This piece closes the top of a white gloss wall bed cabinet and ties it to the wall. Measure from the cabinet's front face and centre line.

It lies on two upright sides, 18 mm thick and 460 deep, with outer faces at ±780. Each side's upper edge has cam fittings at 60 and 400 mm from the front and 8 mm dowels at 92 and 368. Three wall brackets stand on it at −600, 0 and 600; each has two 4.2 mm screws, 80 apart and 425 from the front. Below it hangs a steel stop angle, 1,200 long, with screws 37 from the front at 0, ±520 and ±580.

The bed's weight pulls the brackets with about 310 N in all. A bed that slams shut pushes the stop back with up to 550 N at each of ±550. Dry room, 1,000 a year.

The part spans 1,524 mm between the sides and must hold screws from both faces. I use 18 mm MDF, sawn, bored on the router and lacquered white gloss. The steel angle below stiffens the front edge, so the board needn't be thicker.

It measures 1,562 x 461 mm, standing 1 mm over the sides at each end and at the front. The front edges are broken by 1 mm.

Every hole is blind. The side joints take 5 mm pilots for the cam bolts and 8 mm dowel holes, all 12 deep from below and centred on the sides' thickness at ±771. Bracket and stop screws get 3 mm pilots, 15 deep, which leave 3 mm of board. The bracket pilots are drilled from above and the stop's from below. The stop has a pair of screws 60 mm apart round each bumper, so a slam is shared by two.

The model, in FreeCAD:

```python
"""Top, modelled upside down: z = 0 is the underside, so TOP_FACE is the face that lies on the sides and BOTTOM_FACE the upper one.
y = 0 is the cabinet's front face, and y runs forward."""

import FreeCAD as App
import Part
from FreeCAD import Vector

WIDTH = 1560
DEPTH = 460
BOARD, EDGE_BREAK, TOP_OVERHANG = 18, 1, 1
INSIDE = WIDTH / 2 - BOARD
DOWEL_D = 8
BOLT_PILOT = 5
FACE_DEPTH = 12
TOP_CAMS, TOP_DOWELS = (60, 400), (92, 368)  # from the front
ANGLE_XS = (-600, 0, 600)
ANGLE_PITCH = 80
ANGLE_FOOT_HOLE = 35
STOP_HOLE = 15
BUMPER_X = 550
STOP_PAIR = 60
STOP_XS = sorted([0] + [s * BUMPER_X + k * STOP_PAIR / 2 for s in (-1, 1) for k in (-1, 1)])  # a pair of screws takes each bumper's push
BUMPER_H = 4
SCREW_PILOT = 3
PILOT_DEPTH = 15
BOTH = (-1, 1)  # left and right

TOP_FACE = 0
BOTTOM_FACE = -BOARD
UP, DOWN = Vector(0, 0, 1), Vector(0, 0, -1)

board = Part.makeBox(
    WIDTH + 2 * TOP_OVERHANG,
    DEPTH + TOP_OVERHANG,
    BOARD,
    Vector(-WIDTH / 2 - TOP_OVERHANG, -DEPTH, BOTTOM_FACE),
)
front_edges = [e for e in board.Edges if all(abs(v.Y - TOP_OVERHANG) < 1e-6 for v in e.Vertexes) and e.BoundBox.XLength > WIDTH]
board = board.makeChamfer(EDGE_BREAK, front_edges)

holes = [
    Part.makeCylinder(BOLT_PILOT / 2, FACE_DEPTH, Vector(s * (INSIDE + BOARD / 2), -y, TOP_FACE), DOWN)
    for s in BOTH for y in TOP_CAMS
]
holes += [
    Part.makeCylinder(DOWEL_D / 2, FACE_DEPTH, Vector(s * (INSIDE + BOARD / 2), -y, TOP_FACE), DOWN)
    for s in BOTH for y in TOP_DOWELS
]
holes += [
    Part.makeCylinder(SCREW_PILOT / 2, PILOT_DEPTH, Vector(x, -BOARD - BUMPER_H - STOP_HOLE, TOP_FACE), DOWN)
    for x in STOP_XS
]
holes += [
    Part.makeCylinder(SCREW_PILOT / 2, PILOT_DEPTH, Vector(x + s * ANGLE_PITCH / 2, ANGLE_FOOT_HOLE - DEPTH, BOTTOM_FACE), UP)
    for x in ANGLE_XS for s in BOTH
]

result = board.cut(holes)
Part.show(result)
```
